- A plate that closes a three-planet carrier and drives the next stage's sun gear.
- Datum: the top of the carrier's three posts; heights run away from the planets.
- The posts, within 48 mm, have 4 mm dowels at radius 17 mm (0°, 120°, 240°) and M2.5 threads at radius 20.3 mm, 15° to each side of these.
- Planet pins with 4 mm ends stand at radius 18 mm, at 60°, 180° and 300°. The planets' teeth end at -0.4 mm, but their 11 mm hubs, with washer and play, need room up to 1.5 mm.
- The driven sun has 24 teeth of module 0.8, turned down to 19.2 mm at the end that enters the plate.
- Another plate turns at 2.8 mm; nothing may touch it.
- Peak: 39 N m, 724 N a pin, reversing.
- Any plate must fit any set of posts. Greased. 1,500 a year.

There are 2.8 mm of height for a plate, pin seats and a torque joint. The plate is 2.5 mm thick. Three pockets, 13 mm across and 1.5 mm deep, take in the planets' hubs, and leave 1 mm round each pin.

The sun's own teeth serve as the spline, so a matching form is broached through the middle. At the peak, 39 N m / 9.6 mm = 4.1 kN acts on 24 flanks of about 0.7 × 2.4 mm, or some 100 MPa if they share it. With reversing load on such short flanks I use 42CrMo4 supplied quenched and tempered. It needs no hardening afterwards, so the holes stay in place.

Dowel and pin holes are reamed in one set-up, to a position of 0.025 mm, and so are those in the carrier's other half. For any plate to fit any posts, the two zones together need 0.05 mm of play on diameter. A 4.03 mm hole would leave only 0.018 mm round an m6 dowel at its largest, 4.012 mm, so all six holes are 4.07 mm, which leaves 0.058 mm. Retaining compound fills the play round dowels and pins, so that they don't knock when the load reverses. Six countersunk M2.5 screws hold the plate; their heads lie 0.1 mm below its face, clear of the plate above.

The model, in build123d:

```python
"""Input carrier."""

from math import acos, cos, degrees, dist, pi, radians, sin, tan
from typing import NamedTuple
from build123d import *

class Turned(NamedTuple):
    """A turned blank. base: the height of its underside in the product, which is the piece's own z = 0.
    outside, inside: its steps from below, each (diameter, up to height) or (diameter, up to height, lower chamfer, upper chamfer);
    a negative chamfer fills an inside corner."""
    base: float
    outside: list
    inside: list


EDGE = 0.3
HOLE_PLAY = 0.07  # on diameter, round dowels and pins: takes up both halves' hole positions, and is filled with retaining compound
PRESS = 0.02
END_PLAY = 0.2
SHIM_T = 0.3
CLEARANCE = {2: 2.2, 2.5: 2.7, 3: 3.2, 5: 5.2}
SUNK_HEAD = {2: (4.48, 1.3), 2.5: (5.6, 1.5), 3: (6.72, 2)}  # ISO 10642: head, key
FLUSH_SUNK = 0.1
INPUT_RING_Z = 38
INPUT_CARRIER_Z = 42.9
INPUT_CAGE = (5, 8, 8)
POST_ANGLES, PLANET_ANGLES = range(0, 360, 120), range(60, 360, 120)
PRESSURE_ANGLE = 20
INPUT_MODULE = 0.6
INPUT_TEETH = (27, 33, 93)
OUTPUT_MODULE = 0.8
OUTPUT_TEETH = (24, 30, 84)
OUTPUT_BACKLASH = 0.02
INPUT_PIN_R = INPUT_MODULE * sum(INPUT_TEETH[:2]) / 2
SPLINE_D = OUTPUT_MODULE * OUTPUT_TEETH[0]  # the output sun's teeth, turned down to the pitch circle
PLATE_T = 2.5
INPUT_CARRIER_D = 48
INPUT_CARRIER_TOP = INPUT_CARRIER_Z + PLATE_T
PLANET_HUB_L = 2
HUB_ROOM_D = 13
INPUT_PLANET_Z = INPUT_RING_Z - PLANET_HUB_L
INPUT_ROOM = (INPUT_PLANET_Z - SHIM_T - END_PLAY / 2, INPUT_PLANET_Z + INPUT_CAGE[2] + SHIM_T + END_PLAY / 2)
PIN_END_D = 4
SUN_ROOM_D = 22
BACK_SCREW_R = 20.3
BACK_SCREW_ANGLES = [a + side * 15 for a in POST_ANGLES for side in (-1, 1)]
POST_DOWEL_D = 4
POST_DOWEL_R = SUN_ROOM_D / 2 + 1.5 * POST_DOWEL_D
INPUT_CARRIER = Turned(INPUT_CARRIER_Z, [(INPUT_CARRIER_D, INPUT_CARRIER_TOP)], [(17.8, INPUT_CARRIER_TOP)])


def polar(r, angle):
    return r * cos(radians(angle)), r * sin(radians(angle))


def circle_of(r, angles):
    return [polar(r, a) for a in angles]


def level(piece, height, down=False):
    """The plane at a height of the product, in the piece's own coordinates."""
    return Plane((0, 0, height - piece.base), x_dir=(1, 0, 0), z_dir=(0, 0, -1 if down else 1))


def contour(piece, inner=False):
    """(radius, z) along the outside or the bore of a blank, from below, with every outer corner chamfered."""
    steps, into = (piece.inside, 1) if inner else (piece.outside, -1)
    points, low = [], 0
    for k, (d, height, *given) in enumerate(steps):
        r, high = d / 2, height - piece.base
        rises = [into * (steps[n][0] - d) / 2 if 0 <= n < len(steps) else 1 for n in (k - 1, k + 1)]
        below, above = given or [max(0, min(EDGE, 0.6 * rise, 0.4 * (high - low))) for rise in rises]
        points += [(r + into * below, low), (r, low + abs(below))] if below else [(r, low)]
        points += [(r, high - abs(above)), (r + into * above, high)] if above else [(r, high)]
        low = high
    return points


def section(piece):
    with BuildSketch(Plane.XZ) as half:
        Polygon(*contour(piece), *reversed(contour(piece, inner=True)), align=None)
    return half.sketch


def half_tooth(module, teeth, r, thinner):
    """Half the angle that an involute tooth spans at radius r."""
    pitch_r, alpha = module * teeth / 2, radians(PRESSURE_ANGLE)
    at_r = acos(min(1, pitch_r * cos(alpha) / r))
    return degrees((pi * module / 2 - thinner) / (2 * pitch_r) + tan(alpha) - alpha - tan(at_r) + at_r)


def flank(module, teeth, root_r, tip_r, thinner, root_fillet=0.0):
    """(radius, angle) along one flank of the tooth on +x, from root to tip."""
    start_r = max(root_r + root_fillet, module * teeth / 2 * cos(radians(PRESSURE_ANGLE)))
    involute = [(r, half_tooth(module, teeth, r, thinner)) for r in (start_r + (tip_r - start_r) * f for f in (0, 0.15, 0.4, 0.7, 1))]
    return [(root_r, involute[0][1] + degrees(0.7 * root_fillet / root_r))] * (start_r > root_r) + involute


def toothed(module, teeth, root_r, tip_r, thinner, root_fillet=0.0):
    """A disc with involute teeth, the first on +x."""
    side, step = flank(module, teeth, root_r, tip_r, thinner, root_fillet), 360 / teeth
    with BuildLine() as tooth:
        for way in (-1, 1):
            points = [polar(r, way * a) for r, a in side]
            ThreePointArc(points[-5], points[-3], points[-1])
            if root_fillet:
                RadiusArc(points[0], points[1], -way * dist(*points[:2]))
            elif len(points) > 5:
                Line(points[0], points[1])
        Line(polar(tip_r, -side[-1][1]), polar(*side[-1]))
        Line(polar(*side[0]), polar(root_r, step - side[0][1]))
    with BuildSketch() as wheel:
        make_face([edge.rotate(Axis.Z, k * step) for k in range(teeth) for edge in tooth.edges()])
    return wheel.sketch


SPLINE_BROACH = (OUTPUT_MODULE, OUTPUT_TEETH[0], INPUT_CARRIER.inside[0][0] / 2 - 0.05, SPLINE_D / 2, OUTPUT_BACKLASH + PRESS)

with BuildPart() as carrier:
    revolve(section(INPUT_CARRIER), Axis.Z)
    extrude(toothed(*SPLINE_BROACH), PLATE_T, mode=Mode.SUBTRACT)
    with Locations(level(INPUT_CARRIER, INPUT_CARRIER_Z, down=True)):
        with Locations(circle_of(INPUT_PIN_R, PLANET_ANGLES)):
            CounterBoreHole((PIN_END_D + HOLE_PLAY) / 2, HUB_ROOM_D / 2, INPUT_ROOM[1] - INPUT_CARRIER_Z)
        with Locations(circle_of(POST_DOWEL_R, POST_ANGLES)):
            CounterSinkHole((POST_DOWEL_D + HOLE_PLAY) / 2, POST_DOWEL_D / 2 + EDGE, counter_sink_angle=90)
    with Locations(level(INPUT_CARRIER, INPUT_CARRIER_TOP)):
        with Locations(circle_of(BACK_SCREW_R, BACK_SCREW_ANGLES)):
            CounterSinkHole(CLEARANCE[2.5] / 2, SUNK_HEAD[2.5][0] / 2 + FLUSH_SUNK, counter_sink_angle=90)

result = carrier.part
```
